The last housing of a 20 kg robot arm nods between two cheeks and holds the tool's drive. Datum: where nod axis X meets the tool axis; forward is toward the tool.

- Near side: reducer output, 76 mm across, face at X −56, eight M4 threads on 48 mm.
- Far side: trunnion with a 38 mm spigot, its 60 mm flange seated at X +64, four M4 screws on 49 mm. It brings in a bevel pinion.
- Front: reducer with a 90 mm body, its 115 mm flange seated 70 mm forward, twelve M4 screws on 102 mm. A 140 mm square cover sits at 85 mm, four M5 on 138 mm.
- Rear: a 40 × 55 × 8 seal, ending 50 mm behind.
- Inside: a bevel gear 82 mm across, in grease that can be renewed.
- Cheeks 146 mm apart; within 65.5 mm of the nod axis only X −60 to +66 is free. Swing radius 135 mm.
- 137 N m peak about X. 200 a year.

A hollow box with openings on four sides is a casting, and every gram here loads all the joints behind it. So it is A356, sand cast and heat-treated to T6, with walls of about 9 mm, and 14 mm on the far side, round a gear room 96 mm wide.

The hard part is the reducer on the near side: its threads face inward, so the screws must go in from inside. They clamp an 8 mm wall, whose inner seat is back-faced by a tool that enters through the 38 mm bore. Eight 5.5 mm holes in the far wall let a key reach the screws. The trunnion's flange then covers these holes.

That 38 mm bore runs through both walls in line with the 2 mm deep locating recess for the reducer, so both bearings of the nod axis agree. In the near wall a 38 × 7 mm end cap, pressed in from outside before the housing goes onto the reducer, closes it, or grease would run into the hollow reducer.

The front is 140 mm square with 52 mm corners, 3 mm clear of each cheek. The rear is rounded to 56 mm. M8 ports above and below let grease in and out.

The part in CadQuery (millimetres):

```python
"""Wrist. The origin is the brief's datum, forward is -Y and up is +Z. J5 is the nod axis, J6 the tool's axis."""

import math
import cadquery as cq

M = {4: dict(pitch=0.7, clear=4.5), 5: dict(pitch=0.8, clear=5.5)}
NIPPLE = (8, 5.5, 9, 10)
SW5 = dict(thick=9, front=21, pilot=2, out=76, out_circle=48, out_bolt=4)
SW6 = dict(flange=115, circle=102, bolt=4, body=90)
CASE_SCREWS, OUTPUT_SCREWS = 12, 8
WRIST_SEAL = (40, 55, 8)
J5_SEAT = -68
WRIST, WRIST_CORNER, WRIST_R, WRIST_X, WRIST_FACE, WRIST_NECK, WRIST_ROOM = 140, 52, 56, (-58, 63), -85, -67, (48, 47)
WRIST_BACK, WRIST_FRONT, J6_SEAT, WRIST_PLUG_Y = 50, -55, -70, -20  # the rear seal's boss, the gear room's front, the reducer's seat and the grease plugs
CAP_CIRCLE = 138
TRUNNION_D = (38, 66)
TRUNNION_CIRCLE = 49
J5_OUT_X = J5_SEAT - SW5["thick"] + SW5["front"]
TRUNNION_X = WRIST_X[1] + 1


def tapped(spots, size, depth):
    """Blind tapped holes that go down from the spots of a workplane."""
    pitch = M[size]["pitch"]
    drill, deep = round(size - pitch + 0.001, 1), depth + 2.5 * pitch
    hole = (
        cq.Workplane("XZ")
        .polyline([(0, 0.01), (size / 2, 0.01), (size / 2, -depth), (drill / 2, -depth), (drill / 2, -deep),
                   (0, -deep - drill / 2 / math.tan(math.radians(70)))])
        .close()
        .revolve(360, (0, 0, 0), (0, 1, 0))
        .val()
    )
    return spots.eachpoint(lambda loc: hole.moved(loc), useLocalCoordinates=True)


def wrist_side(plane, radius, front):
    return (
        plane.moveTo(front, -radius)
        .lineTo(0, -radius)
        .threePointArc((radius, 0), (0, radius))
        .lineTo(front, radius)
        .close()
    )


def rounded_square(size):
    return cq.Sketch().rect(size, size).vertices().fillet(WRIST_CORNER)


# casting
rear = (
    wrist_side(cq.Workplane("YZ", origin=(WRIST_X[0] + 1, 0, 0)), WRIST_R, WRIST_NECK - 6)
    .extrude(WRIST_X[1] - WRIST_X[0] - 2)
    .faces("|X").edges("not <Y").fillet(14)
    .intersect(cq.Workplane("XZ").placeSketch(rounded_square(WRIST - 1)).extrude(WRIST, both=True))
)
neck = (
    cq.Workplane("XZ", origin=(0, WRIST_NECK, 0))
    .placeSketch(rounded_square(WRIST))
    .extrude(WRIST_NECK - WRIST_FACE)
)
room = (
    wrist_side(cq.Workplane("YZ"), WRIST_ROOM[1], WRIST_FRONT)
    .extrude(WRIST_ROOM[0], both=True)
    .faces("|X").edges("not <Y").fillet(12)
)
wrist = (
    rear.union(neck)
    # pads for reducer and trunnion
    .union(cq.Workplane("ZY", origin=(WRIST_X[0], 0, 0)).circle(WRIST_R - 12).extrude(-12))
    .union(cq.Workplane("YZ", origin=(TRUNNION_X, 0, 0)).circle(38).extrude(-12))
    .cut(room)
    # the rear seal's boss
    .union(cq.Workplane("XZ", origin=(0, WRIST_BACK, 0)).circle(WRIST_SEAL[1] / 2 + 5).extrude(WRIST_SEAL[2] + 4))
    .cut(cq.Workplane("ZX", origin=(0, WRIST_R - 30, 0)).circle((WRIST_SEAL[0] + 5) / 2).extrude(WRIST_R))
)

# seats and bores
wrist = (
    wrist
    .cut(cq.Workplane("ZX", origin=(0, WRIST_BACK - WRIST_SEAL[2], 0)).circle(WRIST_SEAL[1] / 2).extrude(WRIST_R))
    .cut(cq.Workplane("XZ", origin=(0, WRIST_FACE, 0)).circle((SW6["flange"] + 1) / 2).extrude(WRIST_FACE - J6_SEAT))
    .cut(cq.Workplane("XZ", origin=(0, J6_SEAT, 0)).circle(SW6["body"] / 2).extrude(J6_SEAT - WRIST_FRONT - 0.5))
    .cut(cq.Workplane("ZY", origin=(WRIST_X[0], 0, 0)).circle(SW5["out"] / 2).extrude(-SW5["pilot"]))
    # through both walls, in line with the pilot
    .cut(cq.Workplane("YZ", origin=(J5_OUT_X, 0, 0)).circle(TRUNNION_D[0] / 2).extrude(WRIST_X[1] + 1.5 - J5_OUT_X))
)

# screw holes
case = cq.Workplane("XZ", origin=(0, J6_SEAT, 0)).polarArray(SW6["circle"] / 2, 180 / CASE_SCREWS, 360, CASE_SCREWS)
cap = cq.Workplane("XZ", origin=(0, WRIST_FACE, 0)).polarArray(CAP_CIRCLE / 2, 45, 360, 4)
output = (
    cq.Workplane("ZY", origin=(J5_OUT_X, 0, 0))
    .polarArray(SW5["out_circle"] / 2, 180 / OUTPUT_SCREWS, 360, OUTPUT_SCREWS)
    .circle(M[SW5["out_bolt"]]["clear"] / 2)
    .extrude(J5_OUT_X + WRIST_ROOM[0])
)
driver_holes = (  # the trunnion covers them
    cq.Workplane("YZ", origin=(TRUNNION_X, 0, 0))
    .polarArray(SW5["out_circle"] / 2, 180 / OUTPUT_SCREWS, 360, OUTPUT_SCREWS)
    .circle(5.5 / 2)
    .extrude(WRIST_ROOM[0] - TRUNNION_X)
)
trunnion = cq.Workplane("YZ", origin=(TRUNNION_X, 0, 0)).polarArray(TRUNNION_CIRCLE / 2, 0, 360, 4)
ports = (  # a nipple takes a plug's place for greasing
    cq.Workplane("XY", origin=(0, WRIST_PLUG_Y, 0))
    .circle(NIPPLE[0] / 2)
    .extrude(WRIST_R + 1, both=True)
)

result = (
    wrist
    .cut(tapped(case, SW6["bolt"], 10.5))
    .cut(tapped(cap, 5, 11))
    .cut(output)
    .cut(driver_holes)
    .cut(tapped(trunnion, 4, 12))
    .cut(ports)
)
```
